- Holds the pull cord of a toddler's wooden toy to the rabbit's chest.
- Datum: a flat seat on the chest, facing forward. Behind it is a blind hole, 6 mm across and 15 mm deep, along the grain.
- The seat is the floor of a slot 8.5 mm wide, whose round top is centred on the hole. The front wheels reach 26 mm ahead of the seat; the peg should not pass them.
- Cord: 2 mm cotton twine, tied on after the peg is in. It leaves forward and upward, at 29 to 41 degrees, and must stay on if its knot slides.
- Loads: 70 N on the cord in any direction; a twist of 0.34 N m on whatever a child can grip.
- A loose peg is a choking hazard.
- 2,000 a year.

A peg turned from rosewood rod has its grain along its length, so it glues well into a hole that follows the grain. The shank is 5.95 mm thick and 12 mm long. A spiral groove spreads the glue and lets air out; the lands between hold about 470 N at 3 MPa. A 5 mm shank would see 13.9 MPa under the twist, right at the wood's shear strength of about 14.

A 7.5 mm collar sets the depth. Ahead of it a waist 5.5 mm across and about 5 mm long takes the knot, with 1.5 mm corner radii to soften the stress. It carries 10.4 MPa in the twist, so it must not be thinner, and the first pegs should be tested.

The 2.2 mm eye goes through the head, where there is more wood. The knot behind cannot pass it. Its upper mouth is countersunk to spare the cord. The domed head ends 16.3 mm from the seat.

The part in CadQuery (millimetres):

```python
"""Chest peg. The collar bears at z = 0, and the head points to +z."""

from math import sqrt
import cadquery as cq

GLUE_PLAY = 0.05
LEAD_IN = 0.5  # chamfer on the end of the shank
GROOVE_W = 1.1
GROOVE_DEPTH = 0.3
GROOVE_PITCH = 4
HEAD_D, TIP_D, TIP_L = 7.5, 3.5, 0.5  # a dome with a flat pip
BARREL_L = 6  # the straight part of the head, behind the dome
WAIST_D, WAIST_L, WAIST_R = 5.5, 5, 1.5  # takes the knot, and bears a twist of 0.34 N m
COLLAR_L = 1.5  # as thick as the head
PEG_HOLE_D = 6
SHANK_L = 12
SHANK_D = PEG_HOLE_D - GLUE_PLAY
VENT_END = 0.5  # a spiral groove spreads the glue and vents the hole, to this far under the collar
WAIST_Z, HEAD_Z = COLLAR_L + WAIST_L / 2, COLLAR_L + WAIST_L
DOME_Z = HEAD_Z + BARREL_L
TIP_Z = DOME_Z + sqrt(HEAD_D**2 - TIP_D**2) / 2 + TIP_L
EYE_D, EYE_SINK, EYE_Z = 2.2, 3, HEAD_Z + 3  # across the head, countersunk where the cord leaves

peg = (
    cq.Workplane("XZ")
    .moveTo(0, -SHANK_L)
    .lineTo(SHANK_D / 2, -SHANK_L)
    .lineTo(SHANK_D / 2, 0)
    .lineTo(HEAD_D / 2, 0)
    .lineTo(HEAD_D / 2, DOME_Z)
    .threePointArc(
        (HEAD_D / 2 * sqrt(0.5), DOME_Z + HEAD_D / 2 * sqrt(0.5)),
        (TIP_D / 2, TIP_Z - TIP_L),
    )
    .lineTo(TIP_D / 2, TIP_Z)
    .lineTo(0, TIP_Z)
    .close()
    .revolve(360, (0, 0, 0), (0, 1, 0))
    .faces("<Z")
    .edges()
    .chamfer(LEAD_IN)
)

waist = (
    cq.Workplane("XZ")
    .moveTo(WAIST_D / 2 + WAIST_R, WAIST_Z)
    .slot2D(WAIST_L, 2 * WAIST_R, 90)
    .revolve(360, (0, 0, 0), (0, 1, 0))
)
peg = peg.cut(waist)

peg = (  # eye
    peg.copyWorkplane(cq.Workplane("YZ", origin=(HEAD_D / 2, 0, 0)))
    .pushPoints([(0, EYE_Z)])
    .cskHole(EYE_D, EYE_SINK, 90)
)

for turn in range(SHANK_L // GROOVE_PITCH):  # spiral glue groove
    start = -VENT_END - GROOVE_PITCH * (turn + 1)
    helix = cq.Wire.makeHelix(
        GROOVE_PITCH, GROOVE_PITCH, SHANK_D / 2, center=cq.Vector(0, 0, start)
    )
    groove = (
        cq.Workplane("XZ")
        .moveTo(SHANK_D / 2, start - GROOVE_W / 2)
        .rect(2 * GROOVE_DEPTH, GROOVE_W)
        .sweep(helix, isFrenet=True)
    )
    peg = peg.cut(groove)

result = peg
```
